Design the contact piece between the spring-driven crank and the main lever of a 12 kV switch. It sits on a 15.95 mm pin, 40 mm from the crank's axis, with 13 mm between the crank's face and the pin's 20 mm head; the lever's hardened flank is flat, 12 mm wide, starts 1 mm from the crank's face and lies 12 mm beside the path of the pin's centre. As contact begins the spring gives 75 N·m and the flank's push passes 20 mm from the crank's axis, so it can reach 75 / 0.02 = 3.8 kN; the contact meets and leaves the flank with a knock at each closing. The yearly need is 600, for damp rooms up to 40 °C.

A fixed pin would scrape along the flank at every closing, so a loose ring rolls there instead. The flank's 12 mm offset makes it 24 mm in diameter, and a 16 mm bore gives 0.05 mm of play on the pin. It is 12 mm long, which leaves 1 mm of end play under the pin's head.

The line contact decides the material. With 3.8 kN on 11.5 mm of shared width and a 12 mm radius, the peak pressure is 0.418 x √(3,800 x 210,000 / (11.5 x 12)) = 1,000 N/mm². Plain S235 begins to dent at about 1.67 x 235 = 390 N/mm². I therefore use 16MnCr5, case-hardened: the skin carries the pressure, and the 4 mm wall keeps a tough core for the knocks.

The ring is turned from bar, hardened, then ground inside and out, because hardening distorts a thin ring. In the bore the load is only 3,800 / (16 x 12) = 20 N/mm², so it needs no separate bush.

CAD program (build123d, mm):

```python
"""Roller."""

from build123d import *

EYE_T = 12
PIN_D = 16
ROLLER_D = 24
PLANES = {"x": (Plane.YZ, 1), "y": (Plane.XZ, -1), "z": (Plane.XY, 1)}
ORIGIN = Vector(0, 0)


def circles(d, *centres):
    with BuildSketch() as sketch:
        with Locations(*centres or [ORIGIN]):
            Circle(d / 2)
    return sketch.sketch


def pad(sketch, axis, start, end, mode=Mode.ADD):
    """Extrudes a sketch between two places on an axis."""
    plane, sign = PLANES[axis]
    extrude(plane.offset(sign * min(start, end)) * sketch, amount=abs(end - start), dir=plane.z_dir * sign, mode=mode)


def flat(sketch, t):
    with BuildPart() as piece:
        pad(sketch, "z", 0, t)
    return piece.part


d = ROLLER_D
bore = PIN_D
length = EYE_T

result = flat(circles(d) - circles(bore), length)
```
